A steel guide pin slides in a greased blind bore of a brake's aluminium carrier. We need the part that closes the gap between the two, keeping grease in and road spray out.

Heights are from the carrier's face round the bore:
- Carrier: a 12.5 mm entry, with a 14 mm groove from 1.5 to 3 mm below the face.
- Pin: 9 mm neck from 5.5 to 7 mm above the face, with a hexagon above it and an 11 mm collar, 1 mm wide, below it. The shank below that is 8.9 mm.
- The pin moves up to 1 mm inward and 4 mm outward from there, slowly, over the life of the pads. The part must stay attached at both ends.
- Free room round the pin: 18 mm across.
- Silicone grease inside; salt water, dust and some brake fluid outside.

Yearly need: 20,000.

The ends must hold while the middle gives, so this is a bellows with a bead at one end and a lip at the other, moulded in EPDM on a core pin. EPDM stands silicone grease, water and glycol brake fluid.

The bead is 14.4 mm across in the 14 mm groove, which presses it 0.2 mm a side. The lip has an 8 mm bore on the 9 mm neck, and is 1.5 mm wide to fill it. When the pin moves out, the 11 mm collar carries the lip along.

The wall between them is only 0.8 mm thick and folds deeply: out, in and out again. Thin, deep folds open with little force, so the lip isn't dragged over the collar. I estimate that it holds to about 5.6 mm of outward travel, against the 4 asked; that is to be tested. The folds are about 17 mm across, inside the 18 mm of room.

CAD program (FreeCAD, mm):

```python
"""Short boot. Its bead lies in the carrier's groove, its lip in the guide pin's."""

import math

import FreeCAD as App
import Part
from FreeCAD import Vector

PIN_HEX = 2.5
PIN_GROOVE_W = 1.5
BOOT_SEAT_Z = -14
LIP_D, LIP_DEEP, BEAD_D, BEAD_W = 12.5, 3, 14, 1.5  # hold the short boot
LUG_Z = (-4.5, 9)
BOOT_LIP_D = 8
BOOT_LIP_R = 6.8
BEAD_GRIP = 0.2  # the short boot's bead is drawn free, and presses so far into its groove's floor
BOOT_WALL = 0.8  # thin, deep folds follow the pin as the pads wear, and leave the bead and the lip in their grooves
BOOT_NECK_R = (LIP_D - BOOT_WALL) / 2
SHORT_FOLDS = [(5.4, 6.2, 0), (7, 6.2, 0.7), (8.6, 4.7, 0.6), (4.4, 3.1, 0.6), (8.9, 1.5, 0.6), (BOOT_NECK_R, 0.4, 0.7), (BOOT_NECK_R, -2, 0)]


def rounded(corners):
    """A closed profile through corners (x, z, radius), or (x, z) where they are sharp; the first is sharp."""
    points = [Vector(c[0], 0, c[1]) for c in corners]
    edges = []
    last = points[0]
    for i in range(1, len(corners)):
        p = points[i]
        radius = corners[i][2] if len(corners[i]) > 2 else 0
        if not radius:
            edges.append(Part.LineSegment(last, p).toShape())
            last = p
            continue
        back = (points[i - 1] - p).normalize()
        ahead = (points[(i + 1) % len(points)] - p).normalize()
        half = back.getAngle(ahead) / 2
        start = p + back * (radius / math.tan(half))
        end = p + ahead * (radius / math.tan(half))
        middle = p + (back + ahead).normalize() * (radius / math.sin(half) - radius)
        edges.append(Part.LineSegment(last, start).toShape())
        edges.append(Part.Arc(start, middle, end).toShape())
        last = end
    edges.append(Part.LineSegment(last, points[0]).toShape())
    return Part.Face(Part.Wire(edges))


def folds(line):
    """The section of a bellows' wall."""
    points = [Vector(c[0], 0, c[1]) for c in line]
    normals = []
    for a, b in zip(points, points[1:]):
        d = (b - a).normalize()
        normals.append(Vector(-d.z, 0, d.x))
    sides = []
    for h in (BOOT_WALL / 2, -BOOT_WALL / 2):
        side = []
        for i, p in enumerate(points):
            n1, n2 = normals[max(i - 1, 0)], normals[min(i, len(normals) - 1)]
            q = p + (n1 + n2) * (h / (1 + n1.dot(n2)))
            radius = line[i][2]
            if radius:
                radius += math.copysign(1, n1.cross(n2).y) * h
            side.append((q.x, q.z, radius))
        sides.append(side)
    return rounded(sides[0] + sides[1][::-1])


def turned(profile):
    """The profile revolved about the boot's axis."""
    return profile.revolve(Vector(0, 0, 0), Vector(0, 0, 1), 360)


top, r, bead = LUG_Z[0] - PIN_HEX - BOOT_SEAT_Z, LIP_D / 2 - BOOT_WALL, BEAD_D / 2 + BEAD_GRIP
boot = (
    turned(folds(SHORT_FOLDS))
    .fuse(turned(rounded([(BOOT_LIP_D / 2, top - PIN_GROOVE_W), (BOOT_LIP_R, top - PIN_GROOVE_W), (BOOT_LIP_R, top, 0.2), (BOOT_LIP_D / 2, top)])))
    .fuse(turned(rounded([(r, -LIP_DEEP), (bead, -LIP_DEEP, 0.6), (bead, BEAD_W - LIP_DEEP, 0.3), (r, BEAD_W - LIP_DEEP)])))
    .removeSplitter()
)

result = boot
Part.show(result)
```
